Two beams, one each side, join the front and rear ends of a spraying drone and carry its tank and battery.

Datum: beam centre line, mid-length, underside; y aft, z up, mm.
1. Fittings bear on the underside at z = 0, on the top at z = 60, and on the sides at x = ±12.5.
2. M6 bolts pass vertically at y = ±190, ±262, ±304, 152, −85 and −35. Each comes with a 10 mm sleeve, pushed in from below, to take its clamping force.
3. 4.2 mm tapping screws enter the inner side at y = 92, z = 10 and 50, and the outer side at z = 12 and 48, at y = 22 on the port beam and −22 on the starboard one.
4. Webs in the end fittings come as near as y = ±316.7.
5. At full throttle the beam carries 234 N·m of vertical bending near y = −60.
6. Wet, with chemicals. 2,000 a year.

The neighbours settle the outside at 25 × 60 mm, so the choice is the section. A box with 2 mm walls is light, stiff in bending and twist, and sold as stock. At the bolt holes near y = −60 its section modulus is about 3,600 mm³, so 234 N·m gives 65 MPa, about a quarter of what 6061-T6 bears before yielding.

It is sawn to 632 mm, which stays 0.7 mm clear of the end webs. The bolt holes are 6.6 mm in the top wall and 10.2 mm in the bottom. The sleeve therefore enters from below and stops against the top wall, and the bolt cannot crush the box.

Pilot holes of 3.3 mm are drilled in both sides, placed so that the same beam serves port and starboard. Anodising protects it.

The model, in build123d:

```python
"""Side beam."""

from typing import NamedTuple
from build123d import *

TRAY_TOP = 650
TRAY_WALL = 4
BEAM_W = 25
BEAM_H = 60
BEAM_WALL = 2
BEAM_END = 316
BEAM_TOP = TRAY_TOP - TRAY_WALL
BEAM_LOW = BEAM_TOP - BEAM_H
LEG_BOLTS, TRAY_BOLT, GUIDE_BOLT = (190, 262), 304, 152
DIVIDER_SCREWS = [(92, 596), (92, 636)]
CLIP_SCREWS = [(22, 598), (22, 634)]
CELL_BOLTS = (-85, -35)


def turned(profile):
    """(radius, z) points revolved about Z."""
    return Solid.revolve(Face(Wire.make_polygon([(r, 0, z) for r, z in profile])), 360, Axis.Z)


class Bore(NamedTuple):
    """A machined hole. kind: "drill", "flat" (flat bottom), "ream" or "tap"; thread: the length of a blind thread."""
    at: tuple
    along: tuple
    d: float
    depth: float
    kind: str = "drill"
    thread: float = 0


PITCH = {3: 0.5, 4: 0.7, 5: 0.8, 6: 1.0, 10: 1.0}
UP, DOWN = (0, 0, 1), (0, 0, -1)


def bores(holes):
    solids = []
    for at, along, d, depth, kind, thread in holes:
        profile = [(d / 2, thread), ((d - PITCH[d]) / 2, thread), ((d - PITCH[d]) / 2, depth - 0.3 * (d - PITCH[d]))] if thread else [(d / 2, depth)]
        solids.append(facing(at, along) * turned([(0, 0), (d / 2, 0), *profile, (0, depth)]))
    return solids


def facing(at, way):
    return Plane(Vector(at), z_dir=Vector(way)).location


BEAM_BOLTS = [side * y for y in (*LEG_BOLTS, TRAY_BOLT) for side in (-1, 1)] + [GUIDE_BOLT, *CELL_BOLTS]


def beam_holes():
    """Pilot holes go through both webs, so one beam serves either side."""
    holes = [Bore((0, y, BEAM_H), DOWN, 6.6, 5) for y in BEAM_BOLTS] + [Bore((0, y, 0), UP, 10.2, 6) for y in BEAM_BOLTS]
    for side in (1, -1):
        pilots = DIVIDER_SCREWS + [(side * y, z) for y, z in CLIP_SCREWS]
        holes += [Bore((side * BEAM_W / 2, y, z - BEAM_LOW), (-side, 0, 0), 3.3, 4) for y, z in pilots]
    return holes


with BuildPart() as beam:
    with BuildSketch(Plane.XZ), Locations((0, BEAM_H / 2)):
        RectangleRounded(BEAM_W, BEAM_H, 2)
        Rectangle(BEAM_W - 2 * BEAM_WALL, BEAM_H - 2 * BEAM_WALL, mode=Mode.SUBTRACT)
    extrude(amount=BEAM_END, both=True)
    add(bores(beam_holes()), mode=Mode.SUBTRACT)

result = beam.part
```
